- Insulating back half of a three-pole 100 A, 415 V breaker; holds every live part off an earthed steel plate.
- Datum: centre of the back; x to the line end, z outward, mm.
- Plate: M4 screws at (±55.5, ±12.5). Cover joins at z 40; its tongues fill the slots over the turning bars, and its 2.9 mm tapping screws at (-35, ±12.5) and (18, ±31.8) end at z 31.
- Poles: y 0 and ±25.
- M8 terminals, x ±56.5: straps 17 wide, undersides z 23.5; nuts 13 x 6.8 below; screws end at z 11.2.
- Line loops: 12 wide, on z 3, x 22.4 to 43.3.
- Arc chutes: 18.2 x 16.8, on z 10, centred x 30.8.
- Heater feet: 9 wide, on z 3, x -38.2 to -29.5.
- Mechanism feet: (±16.5, ±17.3), z 15.6; their 2.9 mm tapping screws end at z 7.3.
- Strap screws: 2.9 mm tapping, x ±47.1, 5.3 to each side of a pole's centre, ending at z 13.
- Fibre sheets: 19.2 wide, 1 thick, at x 39.8 on z 10 and at x -45.4 on z 26.
- Trip spring: 3 mm, at (-20.8, 7.6), on z 24.1.
- Turning bars, lowered in from the front: 8 mm at x -4.5, z 15; 5 mm at x -27, z 35.
- 10 kA faults, 6 kV impulse, terminals up to 100 °C.
- 100,000 a year.

Three live poles must stay apart and clear of an earthed plate, next to copper at up to 100 °C. I compression mould the base in BMC, a glass-filled thermoset that neither softens there nor creeps round its screws.

Bays 19 mm wide at 25 mm pitch leave 6 mm walls between the poles. The mechanism's room, live from the middle pole, thins them to 1.4 mm beside its feet; at some 10 kV/mm for BMC that still withstands 14 kV, over twice the 6 kV impulse. The holes for the mounting screws, which are earthed, leave 1.2 mm to the terminal bays on either side; that withstands 12 kV, still twice the impulse. The floor under the line loops is 2.4 mm thick, and eight pads 0.6 mm high carry the base on the plate.

Each terminal has a hexagonal pocket 13.3 mm across flats, which stops its nut from turning. The screw's hole below ends at z 10.5, 0.7 mm beyond the screw. The holes for the strap and frame screws are blind as well, so no live metal shows at the back.

The two bars lie in seats 0.2 mm larger than themselves and open to the front, so the assembled works can be lowered in. The thick blocks are cored from the back, for even curing and less mass. Walls taper by 0.5° to leave the mould.

The part in build123d (millimetres):

```python
"""Base."""

from build123d import *

def turned(point, angle):
    return Vector(point).rotate(Axis.Z, angle)


LENGTH = 130
WIDTH = 75
PAD = 0.6
JOINT = 40
PADS_X = [(52.5, 61.3), (-50, -41.2)]
PADS_Y = [(7.5, 17.5), (32.5, 36.5)]  # the inner pads take the pull of the mounting screws, at the load end from 5.5 mm beside their axes
STEP_X, STEP, END_R = (61.3, 63), 1, (2.2, 1.5)
CHANNEL = 14.6
RECESS = 1
NOTCH_X, NOTCH = (33.3, 47), 2
DRAFT = 0.5
WALL = 2
FLOOR = 3
PLAY = 0.2
PIN_PLAY = 0.1
PILOT = 2.5
PITCH, BAY, MOUTH, THROAT, ARM_SLOT, LATCH_ROOM, FRAME_ROOM = 25, 19, 17.7, 13.2, 5.6, 27.4, 32.8  # widths
POLES, SIDES = (-PITCH, 0, PITCH), (-1, 1)
BAY_OUT = PITCH + BAY / 2
LANE_IN = PITCH - ARM_SLOT / 2
TRIP_BAY, FRAME_BAY, BAR_BAY, ARC_BAY = (-41.8, -21.6), (-24.6, 20), (-11.6, 11.6), (22, 40)
CHUTE_LEDGE, FRAME_SEAT, PIN_RIB_X, PIN_RIB_Z = 10, 15.6, 2.5, 25
FEET_X = (-16.5, 16.5)
FOOT_W = 6.4
FOOT_HOLE_Y = 17.3
FOOT_END = 20.4
FOOT_BAYS = [(x - FOOT_W / 2 - 0.3, x + FOOT_W / 2 + 0.3) for x in FEET_X]
LAP_X, LAP, TONGUE_Y, LIP_Y = (22, 51.4), 4, (11.5, 13.5), (35, 36.2)  # the joint is lapped all along the arc chambers
MOUNTS = [(i * 55.5, j * PITCH / 2) for i in SIDES for j in SIDES]  # for M4 mounting screws, ISO 273, on 111 x 25
MOUNT_HOLE, GROOVE_X = 4.5, 62
COVER_SCREWS = [(x, j * y) for x, y in ((-35, PITCH / 2), (18, 31.8)) for j in SIDES]  # none stands between arc chambers
TERMINAL_X = 56.5
TERMINAL_Z = 26
TERMINAL_W = 17
TERMINALS = [(i * TERMINAL_X, y) for i in (1, -1) for y in POLES]
NUT_AF = 13
NUT_H = 6.8
STRAP_T = 2.5
STRAP_LEG = 42
PEDESTAL = TERMINAL_Z - STRAP_T
STRAP_SCREW_X = 47.1
STRAP_SCREW_Y = 5.3
STRAP_SCREWS = [(i * STRAP_SCREW_X, y + j * STRAP_SCREW_Y) for i in (1, -1) for y in POLES for j in SIDES]
SHEET_GROOVE = 20
VENT_X = 39.8
BARRIER_X = -45.4
BAR = Vector(-4.5, 15)
BAR_D = 8
TRIP_COIL = (3, 0.3)
TRIP_BAR = Vector(-27, 35)
TRIP_D = 5
TRIP_FULL = 15.5
SHELF_X = 9.5
HEATER_X = -38.2
HEATER_W = 9
HEATER_TOE = -29.5
MAGNET_Z = (6.5, 22)
BUTTON_X = -20.8
TRIP_SPRING_Y = 7.6
TRIP_SPRING_Z = 24.1


def mirrored(half):
    """Corners (x, y, radius) of one half, closed by their image in the x axis."""
    return half + [(x, -y, r) for x, y, r in reversed(half)]


def oblong(xs, width, radius):
    return mirrored([(xs[0], -width / 2, radius), (xs[1], -width / 2, radius)])


CUT, KEEP = Mode.SUBTRACT, Mode.INTERSECT


def rounded(corners):
    with BuildSketch() as sketch:
        Polygon(*[c[:2] for c in corners], align=None)
        for x, y, radius in corners:
            if radius:
                fillet(sketch.vertices().sort_by_distance((x, y))[0], radius)
    return sketch.sketch


def plate(plane, corners, thickness, holes=(), mode=Mode.ADD):
    """Extrudes an outline with its holes (place, diameter) to both sides of a plane."""
    with BuildSketch(plane) as sketch:
        add(rounded(corners))
        for place, diameter in holes:
            with Locations(place):
                Circle(diameter / 2, mode=CUT)
    extrude(sketch.sketch, amount=thickness / 2, both=True, mode=mode)


def tapered(face, places, zs, mode=Mode.ADD, taper=DRAFT, end=0):
    """Extrudes a face at each place; it narrows by the draft from the first height to the second, where it may be rounded."""
    with BuildPart() as prism:
        extrude(face, amount=zs[1] - zs[0])
        if taper:
            draft(prism.faces().filter_by(Plane.XY, reverse=True), Plane.XY if zs[1] > zs[0] else Plane.YX, taper)
        if end:
            fillet(prism.edges().group_by(Axis.Z)[-1 if zs[1] > zs[0] else 0], end)
    with Locations(*[(x, y, zs[0]) for x, y in places]):
        add(prism.part, mode=mode)


def blocks(xs, row, zs, mode=Mode.ADD, radius=0, end=0):
    """Ribs or pockets in a row (places across, width)."""
    tapered(rounded(oblong(sorted(xs), row[1], radius)), [(0, y) for y in row[0]], zs, mode, end=end)


def posts(places, diameter, zs, mode=Mode.ADD, taper=DRAFT):
    """Bosses or holes."""
    with BuildSketch() as disc:
        Circle(diameter / 2)
    tapered(disc.sketch, places, zs, mode, taper)


def poles(width):
    return POLES, width


def sides(inner, outer):
    return [j * (inner + outer) / 2 for j in SIDES], outer - inner


def centre(width):
    return [0], width


def case_blank(to):
    """The outside of base or main cover: stepped corners, side channels, and grooves for phase barriers."""
    side = -WIDTH / 2
    quarter = [(CHANNEL / 2 - 0.3, side + RECESS, 0.5), (CHANNEL / 2 + 0.1, side, 0.5), (STEP_X[0], side, 0.6),
               (STEP_X[1], side + STEP, 0.6), (LENGTH / 2, side + STEP, 1)]
    with BuildPart() as case:
        tapered(rounded(mirrored([(-x, y, r) for x, y, r in reversed(quarter)] + quarter)), [(0, 0)], (JOINT, to))
        plate(Plane.XZ.shift_origin((0, 0, JOINT)), oblong((-LENGTH / 2 - 0.05, LENGTH / 2 + 0.05), 2 * abs(to - JOINT), END_R[to > JOINT]), 2 * WIDTH, mode=KEEP)
        for i in SIDES:
            posts([(i * GROOVE_X, j * PITCH / 2) for j in SIDES], 3.6, (to, JOINT), CUT)
            blocks((i * GROOVE_X, i * LENGTH), sides(PITCH / 2 - 1.2, PITCH / 2 + 1.2), (to, JOINT), CUT)
    return case.part


riser = STRAP_LEG + STRAP_T / 2 + 0.45
with BuildPart() as base:
    add(case_blank(PAD))
    for xs in PADS_X:
        for ys in PADS_Y:
            blocks(xs, sides(*ys), (PAD, 0), radius=0.5)
    posts([(GROOVE_X, j * PITCH / 2) for j in SIDES], 4, (0, PAD), CUT)  # the barrier grooves run through the pads
    blocks(NOTCH_X, sides(WIDTH / 2 - 1.2, WIDTH), (JOINT, JOINT - NOTCH), CUT)
    for xs, row, floor in (  # the pole bays, from the load end
            ((-LENGTH, TRIP_BAY[0] + 2), poles(MOUTH), PEDESTAL),
            (TRIP_BAY, poles(BAY), FLOOR),
            ((TRIP_BAY[1] - 2, PIN_RIB_X), centre(BAY), FLOOR),
            ((TRIP_BAY[1] - 2, PIN_RIB_X), sides(LANE_IN, BAY_OUT), FLOOR),
            (BAR_BAY, poles(THROAT), FLOOR),  # its walls keep the arm pins in
            ((0, FRAME_BAY[1]), centre(THROAT), FLOOR),
            ((0, FRAME_BAY[1]), centre(BAY + 2), PIN_RIB_Z),
            ((0, COVER_SCREWS[-1][0] - 3.8), sides(LANE_IN, BAY_OUT), PIN_RIB_Z),
            ((FRAME_BAY[0], 0), centre(LATCH_ROOM), FRAME_SEAT),
            (FEET_X, sides(THROAT / 2 + WALL, FRAME_ROOM / 2), FRAME_SEAT),
            *[(xs, sides(THROAT / 2 + WALL, FOOT_END + 0.4), FRAME_SEAT) for xs in FOOT_BAYS],
            ((0, ARC_BAY[0] + 2), poles(ARM_SLOT), CHUTE_LEDGE),  # only the arm passes the arc chamber's wall
            (ARC_BAY, poles(BAY), CHUTE_LEDGE),
            ((ARC_BAY[0], riser), poles(THROAT), FLOOR),
            ((ARC_BAY[1] - 2, riser), poles(MOUTH), CHUTE_LEDGE),
            ((STRAP_LEG, LENGTH), poles(MOUTH), PEDESTAL)):
        blocks(xs, row, (JOINT, floor), CUT, radius=0.6)
    for y in POLES:  # room for the line strap's bend
        plate(Plane.XZ.shift_origin((riser, 0, PEDESTAL)).offset(y), [(-1, -2.6, 0), (2.6, 1, 0), (-1, 1, 0)], TERMINAL_W + 0.3, mode=CUT)
    blocks((LAP_X[0] - PLAY, LAP_X[1] + PLAY), sides(TONGUE_Y[0] - PLAY, TONGUE_Y[1] + PLAY), (JOINT, JOINT - LAP - PLAY), CUT)
    blocks(LAP_X, sides(*LIP_Y), (JOINT, JOINT + LAP))
    for x, floor in ((VENT_X, CHUTE_LEDGE), (BARRIER_X, TERMINAL_Z)):  # grooves for the sheets
        blocks((x - 0.8, x + 0.8), poles(SHEET_GROOVE), (JOINT, floor), CUT)
    blocks((TRIP_BAY[0] - 1, HEATER_X - PIN_PLAY), poles(HEATER_W), (FLOOR, MAGNET_Z[0] - 0.3))  # the heater's foot stands between two ribs
    blocks((HEATER_TOE + PIN_PLAY, HEATER_TOE + WALL), poles(HEATER_W), (FLOOR, FLOOR + 1))
    for axis, diameter in ((BAR, BAR_D), (TRIP_BAR, TRIP_D)):  # open seats of crossbar and trip bar
        r = (diameter + PLAY) / 2
        with BuildSketch(Plane.XZ.shift_origin((axis.X, 0, axis.Y))):
            Circle(r)
            Polygon((-r, 0), (r, 0), (r + 0.3, 30), (-r - 0.3, 30), align=None)
        extrude(amount=PITCH - 5, both=True, mode=CUT)
    stop = (TRIP_BAR + turned((SHELF_X, -TRIP_D / 2), -TRIP_FULL)).Y  # the post of the trip spring stops the trip bar
    blocks((BUTTON_X - 3.2, BUTTON_X + 3.3), ([TRIP_SPRING_Y], 6.5), (FLOOR, stop), radius=0.6)
    posts([(BUTTON_X, TRIP_SPRING_Y)], TRIP_COIL[0] + 0.4, (stop, TRIP_SPRING_Z), CUT)
    with BuildSketch(mode=Mode.PRIVATE) as hexagon:
        RegularPolygon(NUT_AF / 2 + 0.15, 6, major_radius=False, rotation=30)
    tapered(hexagon.sketch, TERMINALS, (PEDESTAL, PEDESTAL - NUT_H - PIN_PLAY), CUT)
    posts(TERMINALS, 9, (PEDESTAL, 10.5), CUT)
    for z in (JOINT, 0):
        posts(MOUNTS, MOUNT_HOLE + 0.35, (z, JOINT / 2), CUT)
    for places, zs in ((COVER_SCREWS, (JOINT, 30)), (STRAP_SCREWS, (PEDESTAL, 11.5)),
                       ([(x, j * FOOT_HOLE_Y) for x in FEET_X for j in SIDES], (FRAME_SEAT, 6))):
        posts(places, PILOT, zs, CUT)  # blind: no live screw shows at the back
    for xs, row, top in (((-62, -44.5), poles(14), 8), ((46.5, 62), poles(14), 8), ((24, 44), sides(9, 16), 7.5),
                         ((3, 12), sides(9.3, 15.8), 13), ((14, 19.5), sides(30, 34.7), 22)):  # cored from the back
        blocks(xs, row, (0, top), CUT, radius=1.5)

result = base.part
```
